A cord duct in a 19-inch rack needs a front cover that goes on and comes off by hand. Datum: the plane across the duct's front edges, at its middle.

- The duct is 482.6 mm long. Its finger tips are 19.93 mm above and below the middle, and its walls spread by 2 degrees toward the back.
- Four latch windows, 9 mm wide, at ±226 mm, in sprung fingers (7.5 to 11 N/mm, tips true to 0.25 mm). Each front edge has its crest 1.38 mm back and 18.83 mm from mid-height, then slopes inward and back, at 30 degrees to the direction of pull, for 0.6 mm of height. The window ends 7.5 mm back.
- Cord throats run 10 mm back from the front and must be shut to 6 mm cords; the openings behind them stay free.
- Stay within the 44.45 mm unit, any finish included.
- No rattle; 10 to 40 N frees an end.
- Yearly need: 20,000.

The height is tight: 44.45 mm for the unit, 39.85 mm over the finger tips. A shallow channel of 1.2 mm DC01 steel, 43.66 mm high, leaves 0.7 mm a side at the tips and is 43.82 mm with 0.08 mm of powder coat on each face.

The flanges are 10 mm deep outside. They end 8.8 mm behind the duct's front, so they shut all but 1.2 mm of the throats' depth, too little for a cord, and leave the openings behind free.

Each latch is a 6 mm tongue cut from the flange, rooted at the free edge and leaning inward by 35 degrees. Its root enters first, so it works as a ramp. Its tip ends 2.25 mm behind the duct's front, where it holds the finger in by 0.5 mm, twice the fingers' error. That preload pulls the face against the duct.

The cut round each tongue runs through the bend, which saves a relief and shows whether the tongue is home. A progressive die makes every cut and fold. The rounded corners have 3.2 mm holes to hang the piece by for powder coating.

The model, in FreeCAD:

```python
"""Cover. Origin: middle of the outer face. The flanges point to +z."""

import FreeCAD as App
import Part
from FreeCAD import Vector
from math import cos, radians, sin, tan

SHEET = 1.2  # stock gauge of both pieces
BEND_R = 1.0  # inside, on every bend
OUTER_R = BEND_R + SHEET
PUNCH_R = SHEET / 2  # corners of the small cut-outs
LENGTH, HEIGHT = 482.6, 43.66  # EIA-310-D 1U panel: of the duct's back, and of the cover too
DEPTH = 60
TOE = 2  # degrees: the walls lean in, so that the cover's flanges stay within the unit
LIP, LIP_ANGLE = 4.5, 15  # flat of the lip on every finger, which leans forward and leads the cover on
NOSE = OUTER_R * cos(radians(LIP_ANGLE)) + LIP * sin(radians(LIP_ANGLE))  # from the lips' front to the centre of their bend
WALL = (DEPTH - NOSE - OUTER_R) / cos(radians(TOE))  # flat between its two bends
TIP = HEIGHT / 2 - WALL * sin(radians(TOE))  # from the duct's middle to the outside of a finger's tip
LATCH_PITCH = 452
SILL_ANGLE = 30  # slope of the window's front edge: half is the lip's lean, and the die coins the rest
SILL_Y = NOSE - OUTER_R * cos(radians(SILL_ANGLE))  # its crest, behind the lips' front
SILL_Z = OUTER_R * (1 - sin(radians(SILL_ANGLE)))  # and under the wall's face
CATCH = 1.0  # of the tongue past the crest of a free finger's sill
PRELOAD = 0.5  # the shut cover holds the end fingers in by so much, twice the tolerance of their coined fold
SEAT = SILL_Y + (CATCH - PRELOAD) / tan(radians(SILL_ANGLE))  # where the tongue then bears on the slope, behind the lips
PLAY = HEIGHT / 2 - SHEET - TIP  # between a flange and the fingers' tips
TONGUE_W, TONGUE_GAP, TONGUE_ANGLE = 6, 2.5, 35
TONGUE_L = (PLAY + SILL_Z + CATCH - BEND_R * (1 - cos(radians(TONGUE_ANGLE)))) / sin(radians(TONGUE_ANGLE))
TONGUE_RUN = BEND_R * sin(radians(TONGUE_ANGLE)) + TONGUE_L * cos(radians(TONGUE_ANGLE))  # along the flange
BRIDGE = 1.6  # the flange's edge, on which a tongue is rooted
CUT_W = TONGUE_W + 2 * TONGUE_GAP
FLANGE = SHEET + SEAT + TONGUE_RUN + PUNCH_R + BRIDGE
CORNER_R, HANG_D = 2.8, 3.2  # the hanging hole is concentric with the flange's corner


def is_sheet_edge(edge):
    """The edges that run through the sheet."""
    return isinstance(edge.Curve, Part.Line) and abs(edge.Length - SHEET) < 0.01


def is_latch_corner(edge):
    """Those at the corners of the four latch cut-outs."""
    return is_sheet_edge(edge) and abs(abs(edge.CenterOfMass.x) - LATCH_PITCH / 2) < CUT_W


def rounded_box(height, bottom, radius):
    """A box up to the flanges' edges, with its two long bottom edges rounded."""
    box = Part.makeBox(LENGTH, height, FLANGE - bottom, Vector(-LENGTH / 2, -height / 2, bottom))
    edges = [e for e in box.Edges if abs(e.Length - LENGTH) < 0.01 and e.CenterOfMass.z < FLANGE / 2]
    return box.makeFillet(radius, edges)


# Face and two flanges
inside = rounded_box(HEIGHT - 2 * SHEET, SHEET, BEND_R)
cover = rounded_box(HEIGHT, 0, OUTER_R).cut(inside)

# Rounded corners with their hanging holes
hanging_holes = [
    Part.makeCylinder(HANG_D / 2, 2 * HEIGHT, Vector(x, -HEIGHT, FLANGE - CORNER_R), Vector(0, 1, 0))
    for x in (-LENGTH / 2 + CORNER_R, LENGTH / 2 - CORNER_R)
]
corners = [e for e in cover.Edges if is_sheet_edge(e) and e.CenterOfMass.z > FLANGE - 0.01]
cover = cover.makeFillet(CORNER_R, corners).cut(hanging_holes)

# Openings round the tongues, right through the bend; they show whether a tongue is in its window
openings = [
    Part.makeBox(
        CUT_W, 2 * OUTER_R, 2 * (FLANGE - BRIDGE),
        Vector(x - CUT_W / 2, y - OUTER_R, BRIDGE - FLANGE),
    )
    for x in (-LATCH_PITCH / 2, LATCH_PITCH / 2)
    for y in (-HEIGHT / 2, HEIGHT / 2)
]
cover = cover.cut(openings)

# Four tongues, which hang from the flanges' edges and lean inward
lean_y, lean_z = sin(radians(TONGUE_ANGLE)), cos(radians(TONGUE_ANGLE))
side_x = (LATCH_PITCH - TONGUE_W) / 2
bend_centre = Vector(side_x, HEIGHT / 2 - OUTER_R, FLANGE - BRIDGE - PUNCH_R)


def bend_points(radius):
    """Start, middle and end of an arc of the tongue's bend."""
    angles = [radians(a) for a in (0, TONGUE_ANGLE / 2, TONGUE_ANGLE)]
    return [bend_centre + Vector(0, radius * cos(a), -radius * sin(a)) for a in angles]


outer, inner = bend_points(OUTER_R), bend_points(BEND_R)
outer_root = Vector(side_x, HEIGHT / 2, FLANGE)
inner_root = Vector(side_x, HEIGHT / 2 - SHEET, FLANGE)
flat = Vector(0, -TONGUE_L * lean_y, -TONGUE_L * lean_z)
outer_tip, inner_tip = outer[2] + flat, inner[2] + flat
profile = [
    Part.LineSegment(outer_root, outer[0]),
    Part.Arc(*outer),
    Part.LineSegment(outer[2], outer_tip),
    Part.LineSegment(outer_tip, inner_tip),
    Part.LineSegment(inner_tip, inner[2]),
    Part.Arc(inner[2], inner[1], inner[0]),
    Part.LineSegment(inner[0], inner_root),
    Part.LineSegment(inner_root, outer_root),
]
tongue = Part.Face(Part.Wire([c.toShape() for c in profile])).extrude(Vector(TONGUE_W, 0, 0))
tongues = [tongue, tongue.mirror(Vector(0, 0, 0), Vector(0, 1, 0))]
tongues += [t.mirror(Vector(0, 0, 0), Vector(1, 0, 0)) for t in tongues]
cover = cover.fuse(tongues).removeSplitter()
cover = cover.makeFillet(PUNCH_R, [e for e in cover.Edges if is_latch_corner(e)])

result = cover
Part.show(result)
```
